Inside a pulling hydraulic cylinder, this part turns oil pressure into tension in the rod. The bore is 88.9 mm, honed, and the stroke is 1,600 mm. The rod is 31.75 mm in diameter; its end is smooth, because the gland's seals pass over it, and has an M20 thread 36 mm deep in its face. Oil at up to 172 bar acts on the rod's side only, a force of 93 kN. No oil may pass along the bore or the rod's end, and iron or steel must not rub on the bore. 400 are made a year, in a shop without casting tools.

Continuous-cast ductile iron bar turns well and needs no pattern. The piston is 88.5 mm in diameter and 80 mm long. It stays 0.2 mm off the bore all round and runs on a plastic guide strip in a 20 mm wide groove. A U-cup seal sits ahead of the strip, on the pressure side, in a groove 10.5 mm wide with a 76.2 mm floor.

The rod's end enters a 33 mm deep socket with 0.1 mm of play, and an O-ring groove inside it stops leakage along the rod. An M20 screw through a 21 mm hole draws the two together. Oil pushes the piston off the rod's end, so the screw takes the full force: 93 kN over 245 mm² is 380 MPa. I choose class 12.9, which can be tightened well beyond that, so the joint stays closed. Skirt and socket are turned in one chucking, so they run true to each other.

CAD program (CadQuery, mm):

```python
"""Piston. The rod's end seats in its socket, drawn in by a screw with thread locker."""

import cadquery as cq

PLAY = 0.1
UNF_1_1_4 = (31.75, 2.117)
BORE_D = 88.9
RAM_D = UNF_1_1_4[0]
SKIRT_D, WEAR_RING = 88.5, (85.8, 50, 20)  # the piston runs on its wear ring
PISTON_L = 80
PISTON_PLAIN = 33
PISTON_HOLE = 21
PISTON_SEAL = (76.2, 30, 10.5)
PISTON_RING = (37.3, 12, 4.8)

plain, hole, skirt = (RAM_D + PLAY) / 2, PISTON_HOLE / 2, SKIRT_D / 2
piston = (
    cq.Workplane("XZ")
    .polyline([
        (plain + 1, 0), (skirt - 1, 0), (skirt, 1), (skirt, PISTON_L - 1), (skirt - 1, PISTON_L),
        (hole, PISTON_L), (hole, PISTON_PLAIN), (plain, PISTON_PLAIN), (plain, 2),
    ])
    .close()
    .revolve(360, (0, 0, 0), (0, 1, 0))
)
for diameter, start, width in (PISTON_SEAL, WEAR_RING):
    piston = piston.cut(
        cq.Workplane("XY", origin=(0, 0, start)).circle(BORE_D / 2).circle(diameter / 2).extrude(width)
    )
diameter, start, width = PISTON_RING
piston = piston.cut(cq.Workplane("XY", origin=(0, 0, start)).circle(diameter / 2).extrude(width))

result = piston
```
